The cart needs a plate for our name on its side panel, below the window, readable from across a workshop. The artwork comes later, so leave the face blank.

The panel is flat, 2 mm sheet, and already has four holes for 4 mm rivets with 7 mm heads. From the centre of the plate they lie 97 mm to each side and 30 mm down, and 106 mm to each side and 26 mm up. A tray's rim runs 81 mm below the centre, and bolt heads begin about 98 mm above it. People brush past, so nothing should catch a sleeve. It carries no load. 1,000 a year.

With no load to carry, the plate can be thin: 1 mm aluminium 5052, laser cut and painted red. It doesn't rust where a scratch goes through the paint.

The holes are wider apart at the top than at the bottom, and the outline follows them. It is about 229 mm across near the top and 208 mm near the bottom, with slanted ends. The long edges bow outward to a height of 94 mm in the middle, which gives the name the most room there and stays 34 mm clear of the tray.

Every rivet centre is at least 7.8 mm from an edge, so the 7 mm heads sit fully on the plate. The corners are rounded to 4 mm, so they don't catch on clothes. The holes are 4.4 mm, which leaves room for the paint.

The part in CadQuery (millimetres):

```python
"""Badge."""

import cadquery as cq

edge_r = 4
rivet_hole = 4.4
badge_t = 1
badge_h = 94
badge_corners = ((104, -41), (115, 33))
badge_rivets = [(s * x, z) for s in (-1, 1) for x, z in ((97, -30), (106, 26))]

right = badge_corners
left = [(-x, z) for x, z in badge_corners]
badge = (
    cq.Workplane("XZ")
    .moveTo(*left[0])
    .threePointArc((0, -badge_h / 2), right[0])
    .lineTo(*right[1])
    .threePointArc((0, badge_h / 2), left[1])
    .close()
    .extrude(badge_t)
    .edges("|Y")
    .fillet(edge_r)
    .faces("<Y")
    .workplane(origin=(0, 0, 0))
    .pushPoints(badge_rivets)
    .hole(rivet_hole)
)

result = badge
```
